This top half of a 24.5 g indoor toy quadcopter holds four motors, covers the flight board and shows a mock camera at the nose; 100,000 are needed a year. From the craft's centre on the level seam (x forward, z up), the 6 mm motors stand at (±23.5, ±23.5) with faces at z 7.9, each pulling up to 14 g and twisting with 1.9 mN m when jammed, their 4 mm hubs reach down to z 8.9, and their blades sweep 21.5 mm round above z 10. The 0.8 mm board has its top at z 0 and 2.6 mm holes 21.5 mm out on the diagonals, over 1.7 mm screw holes in the lower half, which also has two barbs across the arm at each motor, 3.5 mm wide, 5.95 mm from its axis, with ledges at z -1.35, and at the nose a half-round notch of 4.98 mm radius about the seam, into which the camera's lower half drops, while a 6.2 x 3.2 mm battery plug enters from behind, centred at z 1.6, above a cell topping out at z -2.15.

Motors, board and lower half all locate on this piece, so one ABS injection moulding with 0.95 mm walls does the work of a frame. Each motor pushes in until it meets a 1.1 mm cap; four ridges on 5.9 mm crush as they grip its top 2.8 mm, and a 4.7 mm hole clears the hub.

Two U-shaped straps hang from each pod over the barbs. Slots behind their legs free them for 4.3 mm, so that they can spring the 0.3 mm needed. Bosses of 3.5 mm with 1.1 mm pilots take 1.4 mm screws, and their 2.3 mm spigots centre the board.

A doorway in the tail guides the plug. Beside it two lugs reach down to z -1.9 and keep the entering cell off the board. Cap and strap windows lie where the mould halves meet, so only the nose's face and lens need a slide.

The model, in CadQuery:

```python
"""Upper shell. z counts up from the feet, so the seam, which is z 0 in the brief, lies at 17.8."""

import math
import cadquery as cq

MOTOR_PITCH = 47
MOTOR_REACH = MOTOR_PITCH / math.sqrt(2)
SEAM = 17.8
WALL = 0.95
DRAFT = 1.5
FINE_DRAFT = 1
LEAST_DRAFT = 0.6
SHUT_DRAFT = 3  # of edges along which the mould's halves shut on each other
ROOT_ROUND = 0.3
ARMS = {"front left": 45, "rear left": 135, "rear right": 225, "front right": 315}
WAIST = 15.3
ARM_ROWS = ((21, 5.35), (28, 4.5), (33, 4.3))  # distance from the centre, half width on the seam
CROWN = 27.7
CROWN_FALL = 0.21
CROWN_ROUND = 6
DOME_FULLNESS = 2.3
BELLY_DEPTH = 5.6
BELLY_RISE = 0.07
BELLY_FULLNESS = 2.9
POD_BLEND = 0.9
TAIL_END = -16.3
TAIL_START = -3
TAIL_WIDTH = 11.6
TAIL_TOP = 27
TAIL_DRAFT = 3
TAIL_ROUND = 1.4
TAIL_BLEND = 0.8
NOSE_FACE = 16.5
NOSE_BACK = 14.4
NOSE_ROOT = 10
NOSE_D = 9.3
NOSE_TAPER = 5
NOSE_TILT = 12
NOSE_ROUND = 0.4
NOSE_BLEND = 0.4
LENS_D = 4.2
LENS_RISE = 1.3
LENS_GROOVE = (0.5, 0.25)
CAP_TOP = 26.8
CAP_BASE = 23.7
CAP_D = 8.3
CAP_CHAMFER = 0.4
HUB_HOLE_D = 4.7
CAP_WINDOW_W = 3
CAP_WINDOW_SILL = 23.8
CAP_LEDGE_R = 3.45
CAP_POCKET = 3  # how far the pocket behind a window runs down from the motor's face
BARREL_D = 10.8
BARREL_TOP_D = 8.9
BARREL_TOP = 23.2
MOTOR_GRIP = 0.1
GRIP_RIB = 0.95
GRIP_RIDGE = 0.1
GRIP_LAND = 2.8
CAP_PLAY = 0.15
LEAD_IN = 0.4
LATCH_W = 6.2
LATCH_R = 6.6
LATCH_INNER_R = LATCH_R - WALL
LATCH_ROOT = 22.4
LATCH_FREE = 20.6  # the legs stand free of the barrel below this height
LATCH_SLIT = 0.1  # at its top
LATCH_BOTTOM = 15.2
LATCH_WINDOW_W = 3.95  # on the seam
LATCH_SILL = 16.3
LATCH_ROUND = 0.9
LATCH_EDGE = 0.3
BARB_GRIP = 0.3
BARB_R = LATCH_INNER_R + BARB_GRIP
BAY_BOTTOM = 7.7
LUG_SPAN = 11
LUG_PLAY = 0.25
SCREW_AT = 21.5
SCREW_D = 1.4
PILOT_D = 1.1
PILOT_TOP = 23.3
BOSS_D = 3.5
SPIGOT_D = 2.3
SPIGOT_H = 0.6
MOTOR_D = 6
MOTOR_FACE = 25.7
CELL = (25, 17, 7)
CELL_Z = BAY_BOTTOM + WALL
FOAM = (25, 15.6, 1.5)
CONNECTOR = (6.2, 3.2)  # width, height
CONNECTOR_Z = SEAM + CONNECTOR[1] / 2
PORT_PLAY = 0.25


def on_arms(part, distance):
    """One copy of the part on each arm, with x pointing outward."""
    places = [cq.Location((0, 0, 0), (0, 0, 1), angle) * cq.Location((distance, 0, 0)) for angle in ARMS.values()]
    return cq.Workplane(obj=cq.Compound.makeCompound([part.val().moved(place) for place in places]))


def lean(height, angle=DRAFT):
    return height * math.tan(math.radians(angle))


def cone(bottom_r, top_r, height, z):
    """An upright cone that stands at height z."""
    return cq.Workplane(obj=cq.Solid.makeCone(bottom_r, top_r, height, cq.Vector(0, 0, z)))


def trapezoid(width, height, draft, base=SEAM):
    """The corners of a trapezoid that stands on its base, which has this width, and narrows upward by the draft."""
    half, top = width / 2, width / 2 - lean(height, draft)
    return [(-half, base), (half, base), (top, base + height), (-top, base + height)]


def side_view(points, half_width):
    """A solid with this outline in x and z, as far to either side of the middle as half_width."""
    return cq.Workplane("XZ", origin=(0, half_width, 0)).polyline(points).close().extrude(2 * half_width)


def crossed(bar):
    return bar.union(bar.rotate((0, 0, 0), (0, 0, 1), 90))


def tangent_arc(start, end, tangent):
    """The arc that leaves start along the tangent and runs to end."""
    return cq.Edge.makeTangentArc(cq.Vector(*start), cq.Vector(*tangent), cq.Vector(*end))


def middle_of(arc):
    return arc.positionAt(0.5).toTuple()[:2]


def ridge_height(side, radius):
    """How far the arms' ridges stand above (1) or below (-1) the seam."""
    crown, fall = (CROWN - SEAM, CROWN_FALL) if side > 0 else (BELLY_DEPTH, BELLY_RISE)
    return crown - fall * (math.hypot(radius, CROWN_ROUND) - CROWN_ROUND)


def spread(radius):
    """The seam is the curve x^2 - y^2 = spread: a hyperbola from arm to arm, eased to the arms' widths."""
    rows = [(WAIST, WAIST**2), *((r, 2 * half * math.sqrt(r**2 - half**2)) for r, half in ARM_ROWS)]
    return sum(value * math.prod((radius - other) / (r - other) for other, _ in rows if other != r) for r, value in rows)


def skin(side, inset=0):
    """The X-shaped body above (1) or below (-1) the seam; with inset, the room inside a wall that thick."""
    fullness = DOME_FULLNESS if side > 0 else BELLY_FULLNESS
    skirt = 15 ** (1 / (1 - fullness))  # leaves 3 to 5 degrees of draft at the seam
    outward, rows, steps = cq.Vector(1, 1, 0).normalized(), 12, 12

    def height(p):
        across = (p.x**2 - p.y**2) / spread(p.Length)
        arch = (1 - (1 - skirt**fullness) * across**2) ** (1 / fullness)
        return ridge_height(side, p.Length) * (arch - skirt) / (1 - skirt)

    def section(row):
        """Points from an arm's ridge down to the seam: row 0 runs from the crown to the waist, the last through the motor's axis."""
        ridge = outward * (MOTOR_REACH * row / rows)
        middle = (WAIST + (MOTOR_PITCH - WAIST) * row / rows) / 2
        rim = cq.Vector(middle, middle, 0)
        for _ in range(40):
            rim = cq.Vector(middle, middle, 0) + cq.Vector(1, -1, 0) * (spread(rim.Length) / (4 * middle))
        for step in range(steps + 1):
            p = ridge + (rim - ridge) * math.sin(step / steps * math.pi / 2)
            slopes = [(height(p + d) - height(p - d)) / (2 * d.Length) for d in (cq.Vector(1e-4, 0, 0), cq.Vector(0, 1e-4, 0))]
            inward = cq.Vector(*slopes, -1 if step < steps else 0).normalized() * inset
            if row == rows:
                inward = inward - outward * inward.dot(outward)
            yield p + cq.Vector(0, 0, height(p)) + inward

    def turned(shape, turn):
        return shape.rotate(cq.Vector(0, 0, 0), cq.Vector(0, 0, 1), turn)

    grid = [list(section(row)) for row in range(rows + 1)]
    flank = cq.Face.makeSplineApprox(grid, tol=0.002, maxDeg=5)
    flanks = [flank, flank.mirror(cq.Vector(1, -1, 0))]
    corner = grid[-1][-1]
    chord = cq.Edge.makeLine(corner, cq.Vector(corner.y, corner.x, 0))
    ends = [max(f.Edges(), key=lambda edge: edge.Center().dot(outward)) for f in flanks]
    tip = cq.Face.makeFromWires(cq.Wire.assembleEdges([chord, *ends]))
    rim = [chord, *(min(f.Edges(), key=lambda edge: edge.Center().z) for f in flanks)]
    turns = (0, 90, 180, 270)
    sole = cq.Face.makeFromWires(cq.Wire.assembleEdges([turned(edge, turn) for turn in turns for edge in rim]))
    faces = [sole, *(turned(face, turn) for turn in turns for face in (tip, *flanks))]
    body = cq.Solid.makeSolid(cq.Shell.makeShell(faces)).fix()
    return cq.Workplane(obj=(body if side > 0 else body.mirror("XY")).translate(cq.Vector(0, 0, SEAM)))


def tail_block(inset=0, end=TAIL_END):
    reach, foot = TAIL_WIDTH, end + inset
    slant = lean(reach, TAIL_DRAFT)
    return (
        cq.Workplane("YZ", origin=(TAIL_START - inset, 0, 0))
        .polyline(trapezoid(TAIL_WIDTH - 2 * inset, TAIL_TOP - SEAM - inset, TAIL_DRAFT))
        .close()
        .extrude(end)
        .edges("|X and >Z")
        .fillet(TAIL_ROUND - inset)
        .intersect(side_view([(foot - slant, SEAM - reach), (0, SEAM - reach), (0, SEAM + reach), (foot + slant, SEAM + reach)], reach))
    )


def tail_trim():
    """What lies behind the tail's face; its sides run out past the arms."""
    half, run = TAIL_WIDTH / 2 - 0.2, 4 * TAIL_BLEND
    corners = ((TAIL_END, -half), (TAIL_END, half), (TAIL_END - run, half + run), (TAIL_END - run, -half - run))
    outline = cq.Wire.makePolygon([cq.Vector(x, y, SEAM) for x, y in corners], close=True)
    height = CROWN - SEAM
    return cq.Workplane(obj=cq.Solid.extrudeLinear(cq.Face.makeFromWires(outline), cq.Vector(lean(height, TAIL_DRAFT), 0, height)))


def roots(body, *kinds):
    """The edges above the seam in which a feature's faces, of these kinds, meet the skin."""

    def is_root(edge):
        met = {face.geomType() for face in edge.ancestors(body.val(), "Face").Faces()}
        return "BSPLINE" in met and bool(met & set(kinds)) and abs(edge.Center().z - SEAM) > 0.1

    return body.edges().filter(is_root)


def nose_cone(inset=0, end=NOSE_FACE + 2):
    """The nose boss before its face is cut."""
    radii = [NOSE_D / 2 - inset + lean(NOSE_FACE - x, NOSE_TAPER) for x in (NOSE_ROOT, end)]
    place = cq.Location((NOSE_ROOT, 0, SEAM), (0, 1, 0), 90)
    return cq.Workplane(obj=cq.Solid.makeCone(*radii, end - NOSE_ROOT).moved(place))


def nose_boss(side):
    """The dummy camera, above (1) or below (-1) the seam: a round boss whose face looks a little down, with a lens bead in a groove."""
    groove_w, groove_depth = LENS_GROOVE
    tilt = lean(NOSE_D, NOSE_TILT)
    low, high = SEAM - NOSE_D, SEAM + NOSE_D
    boss = (
        nose_cone()
        .intersect(side_view([(0, low), (NOSE_FACE - tilt, low), (NOSE_FACE + tilt, high), (0, high)], NOSE_D))
        .faces(">X")
        .edges()
        .fillet(NOSE_ROUND)
        .cut(side_view([(0, SEAM), (0, low), (NOSE_BACK + lean(NOSE_D), low), (NOSE_BACK, SEAM)], NOSE_D))
    )
    groove = cone(LENS_D / 2 + groove_w / 2, LENS_D / 2 + groove_w, groove_depth, -groove_depth)
    boss = boss.cut(groove.val().moved(cq.Location((NOSE_FACE, 0, SEAM), (0, 1, 0), 90 + NOSE_TILT)))
    # In this plane y points out of the nose's face
    lens_plane = cq.Plane(origin=(NOSE_FACE, 0, SEAM), xDir=(0, 1, 0), normal=(-lean(1, NOSE_TILT), 0, -1))
    top, rim = (0, LENS_RISE), (LENS_D / 2, -groove_depth)
    bead = (
        cq.Workplane(lens_plane)
        .moveTo(*top)
        .threePointArc(middle_of(tangent_arc(top, rim, (1, 0))), rim)
        .lineTo(0, -groove_depth)
        .close()
        .revolve(360, (0, 0, 0), (0, 1, 0))
    )
    half = cq.Workplane(origin=(NOSE_FACE, 0, SEAM)).rect(2 * NOSE_D, 2 * NOSE_D).extrude(side * NOSE_D)
    return boss.union(bead).intersect(half)


def barrel(end_d, end_z, inset=0):
    """Half of a pod's swelling middle, from the seam to end_z."""
    way = math.copysign(1, end_z - SEAM)
    start, end = (BARREL_D / 2 - inset, SEAM), (end_d / 2 - inset, end_z)
    return (
        cq.Workplane("XZ")
        .moveTo(*start)
        .threePointArc(middle_of(tangent_arc(start, end, (-lean(1, 2), way))), end)
        .lineTo(0, end_z)
        .lineTo(0, SEAM)
        .close()
        .revolve(360, (0, 0, 0), (0, 1, 0))
    )


def arm_end(side):
    """The drafted wall on which an arm's room ends at a pod, above (1) or below (-1) the seam, so that the mould's core draws past the barrel"""
    height = ridge_height(side, 0)
    wall = cq.Solid.makeCone(BARREL_D / 2, BARREL_D / 2 + lean(height, FINE_DRAFT), height, cq.Vector(0, 0, SEAM), cq.Vector(0, 0, side))
    return cq.Workplane(obj=wall)


def cap_windows():
    """Four notches in the cap's edge, down to their sills."""
    height = CAP_TOP - CAP_WINDOW_SILL
    sill_w = CAP_WINDOW_W - 2 * lean(height, FINE_DRAFT)
    notch = side_view(trapezoid(sill_w, height, -FINE_DRAFT, CAP_WINDOW_SILL), CAP_D)
    ledge = (
        cone(CAP_LEDGE_R, CAP_LEDGE_R - lean(CAP_TOP - MOTOR_FACE), CAP_TOP - MOTOR_FACE, MOTOR_FACE)
        .edges(">Z")
        .chamfer(CAP_CHAMFER / 2)
    )
    return crossed(notch).cut(ledge)


def latch_window():
    """The window between a strap's legs, seen along y. It widens upward from its sill."""
    half = LATCH_WINDOW_W / 2
    side = ((half - lean(SEAM - LATCH_SILL, SHUT_DRAFT), LATCH_SILL), (half, SEAM), (half + lean(CAP_TOP - SEAM, FINE_DRAFT), CAP_TOP))
    return [*side, *((-x, z) for x, z in side[::-1])]


def leg_slots():
    """The barrel's wall is left out behind each leg of the straps, so that the leg can bend over its length"""
    height, leg = LATCH_FREE - SEAM, (LATCH_W - LATCH_WINDOW_W) / 2
    slit = LATCH_SLIT + lean(height, SHUT_DRAFT) - lean(height, FINE_DRAFT)
    slot = side_view(trapezoid(leg + 2 * slit, height, SHUT_DRAFT), LATCH_INNER_R)
    offset = (LATCH_W - leg) / 2
    return slot.translate((offset, 0, 0)).union(slot.translate((-offset, 0, 0)))


def latches():
    """Two U-shaped straps that hang from a pod over the barbs of the lower shell."""
    foot, inside = LATCH_R - lean(SEAM - LATCH_BOTTOM), BARREL_TOP_D / 2 - WALL / 2
    back = tangent_arc((LATCH_R, SEAM), (BARREL_TOP_D / 2, LATCH_ROOT), (-lean(1), 1))
    centre = back.arcCenter()
    root = centre.x + math.sqrt((back.radius() - WALL) ** 2 - (LATCH_FREE - centre.y) ** 2)
    face = tangent_arc((LATCH_INNER_R, SEAM), (root, LATCH_FREE), (-lean(1), 1))
    profile = (
        cq.Sketch()
        .arc((LATCH_R, SEAM), middle_of(back), (BARREL_TOP_D / 2, LATCH_ROOT))
        .segment((BARREL_TOP_D / 2, LATCH_ROOT), (inside, LATCH_ROOT))
        .segment((inside, LATCH_ROOT), (inside, LATCH_FREE))
        .segment((inside, LATCH_FREE), (root, LATCH_FREE))
        .arc((root, LATCH_FREE), middle_of(face), (LATCH_INNER_R, SEAM))
        .segment((LATCH_INNER_R, SEAM), (LATCH_INNER_R, LATCH_BOTTOM + 2 * BARB_GRIP))
        .segment((LATCH_INNER_R, LATCH_BOTTOM + 2 * BARB_GRIP), (BARB_R, LATCH_BOTTOM))
        .segment((BARB_R, LATCH_BOTTOM), (foot, LATCH_BOTTOM))
        .segment((foot, LATCH_BOTTOM), (LATCH_R, SEAM))
        .assemble()
        .vertices(cq.selectors.NearestToPointSelector((root, LATCH_FREE, 0)))
        .fillet(ROOT_ROUND)
        .reset()
    )
    half = LATCH_W / 2
    low, high = half - lean(SEAM - LATCH_BOTTOM, FINE_DRAFT), half - lean(CAP_TOP - SEAM, FINE_DRAFT)
    side = ((low, LATCH_BOTTOM), (half, SEAM), (high, CAP_TOP))
    outline = side_view([*side, *((-x, z) for x, z in side[::-1])], BARREL_D).edges("|Y and <Z").fillet(LATCH_ROUND)
    straps = (
        cq.Workplane("XZ")
        .placeSketch(profile)
        .revolve(360, (0, 0, 0), (0, 1, 0))
        .intersect(outline)
        .cut(side_view(latch_window(), BARREL_D))
    )
    backs = straps.faces().filter(lambda face: face.normalAt().y * face.Center().y > BARREL_D / 2 - WALL)
    rims = backs.edges().filter(lambda edge: abs(edge.Center().x) > LATCH_W / 2 - LATCH_EDGE or edge.Center().z < LATCH_SILL - LATCH_EDGE)
    return rims.fillet(LATCH_EDGE)


def upper_pod():
    base_d = CAP_D + 2 * lean(CAP_TOP - CAP_BASE)
    return (
        cone(base_d / 2, CAP_D / 2, CAP_TOP - CAP_BASE, CAP_BASE)
        .edges(">Z")
        .chamfer(CAP_CHAMFER)
        .cut(cap_windows())
        .union(barrel(base_d, CAP_BASE))
    )


def motor_seat():
    """The room in an upper pod: a drafted bore with four ribs that lead the can in. Their narrow ridges crush as they grip its top."""
    grip, bore, cap = (MOTOR_D - MOTOR_GRIP) / 2, (MOTOR_D + CAP_PLAY) / 2, MOTOR_FACE - BARREL_TOP
    sections = []
    for z, ridge, widening in ((LATCH_FREE + ROOT_ROUND, grip + 2 * LEAD_IN, 0), (MOTOR_FACE - GRIP_LAND, grip, 0), (MOTOR_FACE, grip, lean(GRIP_LAND, FINE_DRAFT))):
        land, half = GRIP_RIDGE / 2 + widening, GRIP_RIB / 2 + lean(z - LATCH_FREE, FINE_DRAFT)
        flank = ((ridge, land), (ridge + half - land, half), (BARREL_D / 2, half))
        corners = [*((x, -y) for x, y in flank), *flank[::-1]]
        sections.append(cq.Wire.makePolygon([cq.Vector(x, y, z) for x, y in corners], close=True))
    rib = cq.Workplane(obj=cq.Solid.makeLoft(sections, True))
    pocket = side_view(trapezoid(CAP_WINDOW_W + 2 * lean(CAP_POCKET, FINE_DRAFT), CAP_POCKET, FINE_DRAFT, MOTOR_FACE - CAP_POCKET), CAP_D)
    room = (
        crossed(pocket)
        .intersect(cone(CAP_LEDGE_R + lean(CAP_POCKET, SHUT_DRAFT), CAP_LEDGE_R, CAP_POCKET, MOTOR_FACE - CAP_POCKET))
        .union(cone(bore + lean(cap, FINE_DRAFT), bore, cap, BARREL_TOP))
        .union(barrel(BARREL_TOP_D, BARREL_TOP, WALL))
    )
    for angle in (45, 135, 225, 315):
        room = room.cut(rib.rotate((0, 0, 0), (0, 0, 1), angle))
    return room.union(cone(HUB_HOLE_D / 2 + lean(CAP_TOP - MOTOR_FACE), HUB_HOLE_D / 2, CAP_TOP - MOTOR_FACE, MOTOR_FACE))


def plug_port():
    """The doorway in the tail, which guides the plug into the socket and backs it up"""
    width, height = CONNECTOR[0] + 2 * PORT_PLAY, CONNECTOR[1] + PORT_PLAY + WALL + FOAM[2]
    top = CONNECTOR_Z + CONNECTOR[1] / 2 + PORT_PLAY
    return (
        cq.Workplane("YZ", origin=(TAIL_END - 1, 0, 0))
        .polyline(trapezoid(width + 2 * lean(height), height, DRAFT, top - height))
        .close()
        .extrude(3 * WALL)
    )


def lugs():
    """The tail's wall hangs into the bay's mouth. It leads the cell in under the foam and keeps it off the board"""
    edge = CELL_Z + CELL[2] + LUG_PLAY
    draft = lean(SEAM - edge, LEAST_DRAFT)
    apron = [(TAIL_END, SEAM), (TAIL_END + draft, edge + LEAD_IN), (TAIL_END + LEAD_IN, edge), (TAIL_END + WALL - draft, edge), (TAIL_END + WALL, SEAM)]
    return side_view(apron, LUG_SPAN / 2)


def make_upper_shell():
    slant = lean(NOSE_D)
    nose_end = [
        (NOSE_BACK + slant, SEAM - NOSE_D),
        (NOSE_BACK + NOSE_D, SEAM - NOSE_D),
        (NOSE_BACK + NOSE_D, SEAM + NOSE_D),
        (NOSE_BACK - slant, SEAM + NOSE_D),
    ]
    room = (
        skin(1, WALL)
        .union(tail_block(WALL))
        .union(nose_cone(WALL))
        .cut(side_view(nose_end, (NOSE_D + 1) / 2))
        .cut(on_arms(arm_end(1), MOTOR_REACH))
    )
    # Screw bosses, which run up into the roof
    boss_h = ridge_height(1, SCREW_AT)
    room = room.cut(on_arms(cone(BOSS_D / 2, BOSS_D / 2 + lean(boss_h, FINE_DRAFT), boss_h, SEAM), SCREW_AT))

    shell = skin(1).union(on_arms(upper_pod(), MOTOR_REACH))
    shell = roots(shell, "REVOLUTION").fillet(POD_BLEND)
    shell = shell.union(tail_block(end=TAIL_END - 3 * TAIL_BLEND))
    shell = roots(shell, "PLANE", "CYLINDER").fillet(TAIL_BLEND)
    shell = shell.cut(tail_trim()).union(nose_boss(1))
    nose_roots = cq.selectors.BoxSelector((NOSE_ROOT, -NOSE_D / 2, SEAM + 0.1), (NOSE_FACE - NOSE_ROUND, NOSE_D / 2, CROWN))
    shell = shell.edges(nose_roots).fillet(NOSE_BLEND)
    shell = (
        shell.union(nose_boss(-1))
        .cut(room)
        .cut(on_arms(leg_slots(), MOTOR_REACH))
        .union(on_arms(latches(), MOTOR_REACH))
        .cut(on_arms(motor_seat(), MOTOR_REACH))
        .union(lugs())
        .cut(plug_port())
    )
    # The bosses' spigots locate the board
    spigot_z = SEAM - SPIGOT_H
    pilot_l = PILOT_TOP - SEAM + SPIGOT_H
    pilot_draft = lean(pilot_l, LEAST_DRAFT) / 2
    return (
        shell.union(on_arms(cone(SPIGOT_D / 2 - 0.1, SPIGOT_D / 2, SPIGOT_H, spigot_z), SCREW_AT))
        .cut(on_arms(cone(PILOT_D / 2 + pilot_draft, PILOT_D / 2 - pilot_draft, pilot_l, spigot_z), SCREW_AT))
        .cut(on_arms(cone(SCREW_D / 2 + 0.05, PILOT_D / 2, SPIGOT_H, spigot_z), SCREW_AT))
    )


result = make_upper_shell()
```
